A wind-blown rover rolls on a cage of 26 thin sprung rods. This part gathers the rod ends at one end of the cage and carries the bearings. Ten are needed a year.

Datum: the axle line, with z = 0 in the plane of the rods and positive outward.
- Rod ends: 26 ferrules, 7 mm in diameter, evenly spaced, pointing at the axle line. Their inner ends lie at a radius of 35 mm. They are pushed in from outside.
- Cover: 81 mm across, from z = 0.5 to 14. It locks the ferrules. Five M4 screws, evenly spaced on a 54 mm circle, the first 20° anticlockwise (seen from outside) from midway between two ferrules; the cover's rim is notched for the ferrules, so it fits only at this angle.
- Bearing sleeve: 26 mm outside, from z = -27 to 0.5, with a 31 × 2 mm flange at the outer end.
- Facing hub, which does not turn with this part: face at z = -22, with a recess 37 mm across down to z = -28.5. Keep dust out of the gap.
- Loads: 110 N outward along the axle, 72 N across it, up to 55 N of pull per rod.
- Desert dust and sun; low mass.

Twenty-six radial seats in one ring would need 26 drilling positions. Powder-printed PA12 gives them in one build, with no tooling for ten a year.

The body is a disc 114 mm across and 24 mm thick. Ferrule beds are 7.3 mm, for 0.3 mm of play, and flare at the rim. At a radius of 35 mm the ferrules stand 8.4 mm apart, which leaves 1.1 mm between beds. The cover sinks into an 82.2 mm recess and ends flush.

The bore for the sleeve is 26.3 mm, to leave room for epoxy. A 2 mm deep counterbore takes the flange, so the outward 110 N presses on a step and does not rest on glue alone. The 34 mm boss round the bore enters the facing hub's recess with 1.5 mm all round, as a dust labyrinth.

Pockets in the back save mass and leave a 2.5 mm rib between each two rods. Five 5 mm holes take heat-set M4 inserts.

The part in CadQuery (millimetres):

```python
"""Cage hub."""

import cadquery as cq

BAYS = 13
BAY = 360 / BAYS
GLUE_PLAY = 0.3
HUB_D, HUB_IN, HUB_OUT, HUB_EDGE = 114, -10, 14, 1.5
HUB_BOSS_D, HUB_BOSS_END = 34, -27
HUB_FLOOR, ROD_END_R = 0.5, 35
HUB_POCKETS, HUB_RIB = [((34, 53), 5), ((44, 53), 21)], 2.5  # in the back: radii, depth
COVER_D = 81
COVER_GAP = 0.6
COVER_SCREWS, COVER_PCD, COVER_CLOCK = 5, 54, 20
FERRULE_D = 7
FERRULE_LEAD = 0.7
SLEEVE_D = 26
SLEEVE_FLANGE_D = 31
SLEEVE_FLANGE_T = 2
M4_CLEAR = 4.5
M4_INSERT = (5, 6)


def barrel(d, z0, z1):
    """A cylinder along z, from z0 to z1."""
    return cq.Workplane("XY", origin=(0, 0, z0)).circle(d / 2).extrude(z1 - z0)


def mouth_of(part, d):
    """The upper edge of a bore."""
    return part.edges("%CIRCLE").filter(lambda e: abs(e.radius() - d / 2) < 0.01).edges(">Z")


def cover_screws(d, depth):
    """The cover's screw holes, from the floor down."""
    return (
        cq.Workplane("XY", origin=(0, 0, HUB_FLOOR))
        .polarArray(COVER_PCD / 2, COVER_CLOCK, 360, COVER_SCREWS)
        .circle(d / 2)
        .extrude(-depth)
    )


hub = (
    barrel(HUB_D, HUB_IN, HUB_OUT)
    .edges("%CIRCLE")
    .fillet(HUB_EDGE)
    .union(barrel(HUB_BOSS_D, HUB_BOSS_END, HUB_IN))
    .cut(barrel(COVER_D + 2 * COVER_GAP, HUB_FLOOR, HUB_OUT))
    .cut(barrel(SLEEVE_D + GLUE_PLAY, HUB_BOSS_END, HUB_FLOOR))
    .cut(barrel(SLEEVE_FLANGE_D + 2 * GLUE_PLAY, HUB_FLOOR - SLEEVE_FLANGE_T, HUB_FLOOR))
)
hub = mouth_of(hub, SLEEVE_D + GLUE_PLAY).chamfer(0.5)
hub = mouth_of(hub, COVER_D + 2 * COVER_GAP).chamfer(0.5)

for radii, depth in HUB_POCKETS:
    back = cq.Workplane("XY", origin=(0, 0, HUB_IN))
    # a rib stands between each two rods
    ribs = back.polarArray(HUB_D / 3, 0, 360, 2 * BAYS).rect(HUB_D / 3, HUB_RIB).extrude(depth)
    ring = back.circle(radii[1]).circle(radii[0]).extrude(depth)
    hub = hub.cut(ring.cut(ribs))

# the ferrules are pushed in through the rim
bed, rim = (FERRULE_D + GLUE_PLAY) / 2, HUB_D / 2
ferrule = (
    cq.Workplane("XZ")
    .polyline([
        (ROD_END_R, 0),
        (ROD_END_R, bed),
        (rim - FERRULE_LEAD, bed),
        (rim + FERRULE_LEAD, bed + 2 * FERRULE_LEAD),
        (rim + FERRULE_LEAD, 0),
    ])
    .close()
    .revolve(360, (0, 0, 0), (1, 0, 0))
)
for k in range(2 * BAYS):
    hub = hub.cut(ferrule.rotate((0, 0, 0), (0, 0, 1), (k + 0.5) * BAY / 2))

hub = hub.cut(cover_screws(M4_INSERT[0], M4_INSERT[1])).cut(cover_screws(M4_CLEAR, M4_INSERT[1] + 2))

result = hub
```
